Design the magnetic core for one tooth of a servo motor's stator. Twelve such teeth, each 30 mm long, close into a ring of 37.2 mm outside and 24 mm bore round a ten-pole magnet rotor of 23.4 mm. Each tooth is wound before the ring is closed, and needs 7.45 mm² of slot on each side for its coil. An end insulator sits on both ends of the tooth, located by a 0.9 mm peg at 17.4 mm from the motor's axis, on the tooth's middle line. The teeth are welded together on their backs and must find their places in the ring by themselves. Peak torque is 0.95 N m and top speed 5,000 rpm, so the field alternates at 417 Hz. One motor takes twelve teeth, and 100,000 motors are built a year.

At 417 Hz the iron must be laminated. I take 0.5 mm electrical steel, so sixty sheets make a tooth; 0.35 mm sheet would lose less but needs 86, and at these numbers every stroke counts. The sheets are stamped, and the varnish on their faces bonds them into a tooth before it is wound, so they have no interlocks.

Each sheet is a 30° share of the ring. The tooth is 3 mm wide, which leaves the slot area that the coil needs. Its shoe widens to 4.8 mm at the bore, so neighbouring shoes stand about 1.5 mm apart there: enough iron to face the magnets, and a lip that keeps the coil in. The yoke is 2 mm deep behind the tooth and 1.4 mm at the joints, where it carries half the tooth's flux. The same half must first pass between the peg's hole and the corner where tooth and yoke meet, and there only √(0.8² + 1.5²) − 0.5 = 1.2 mm of iron stands on each side; these two necks will saturate first, and the joints next.

A half-round tongue, 0.6 mm across, stands on one joint edge and fits a matching notch in the next tooth, so the ring lines itself up for welding. A 1 mm hole takes the insulator's peg and leaves 0.7 mm of iron behind it.

The model, in FreeCAD:

```python
"""Stator lamination."""

import math
import FreeCAD as App
import Part
from FreeCAD import Vector


def polar(radius, angle):
    return Vector(radius * math.cos(math.radians(angle)), radius * math.sin(math.radians(angle)), 0)


TEETH = 12
SHEET = 0.5
STATOR_D, BORE_D = 37.2, 24
TOOTH_W, YOKE_X, SHOE_W, SHOE_X, SHOE_TIP_X = 3, 16.6, 4.8, 12.7, 12.35
TONGUE_D, TONGUE_AT = 0.6, 17.9
PEG_D = 1
PEG_X = 17.4


def joint(angle):
    """Radial edge of the sector, with the bulge that makes the tongue or its notch."""
    start = Vector(TONGUE_AT - TONGUE_D / 2, 0, 0)
    crest = Vector(TONGUE_AT, TONGUE_D / 2, 0)
    end = Vector(TONGUE_AT + TONGUE_D / 2, 0, 0)
    edges = [
        Part.LineSegment(Vector(BORE_D / 2, 0, 0), start).toShape(),
        Part.Arc(start, crest, end).toShape(),
        Part.LineSegment(end, Vector(STATOR_D / 2, 0, 0)).toShape(),
    ]
    return [e.rotated(Vector(0, 0, 0), Vector(0, 0, 1), angle) for e in edges]


def sector():
    """One tooth's share of the ring."""
    half = 180 / TEETH
    outer = Part.Arc(polar(STATOR_D / 2, -half), polar(STATOR_D / 2, 0), polar(STATOR_D / 2, half)).toShape()
    bore = Part.Arc(polar(BORE_D / 2, half), polar(BORE_D / 2, 0), polar(BORE_D / 2, -half)).toShape()
    return Part.Face(Part.Wire(joint(-half) + [outer] + joint(half)[::-1] + [bore]))


side = [(0, SHOE_W / 2), (SHOE_TIP_X, SHOE_W / 2), (SHOE_X, TOOTH_W / 2), (YOKE_X, TOOTH_W / 2), (YOKE_X, STATOR_D / 4), (STATOR_D, STATOR_D / 4)]
points = [Vector(x, -y, 0) for x, y in side] + [Vector(x, y, 0) for x, y in side[::-1]]
tooth = Part.Face(Part.makePolygon(points + points[:1])).extrude(Vector(0, 0, SHEET))

lamination = tooth.common(sector().extrude(Vector(0, 0, SHEET)))
lamination = lamination.cut(Part.makeCylinder(PEG_D / 2, SHEET, Vector(PEG_X, 0, 0)))

result = lamination.removeSplitter()
Part.show(result)
```
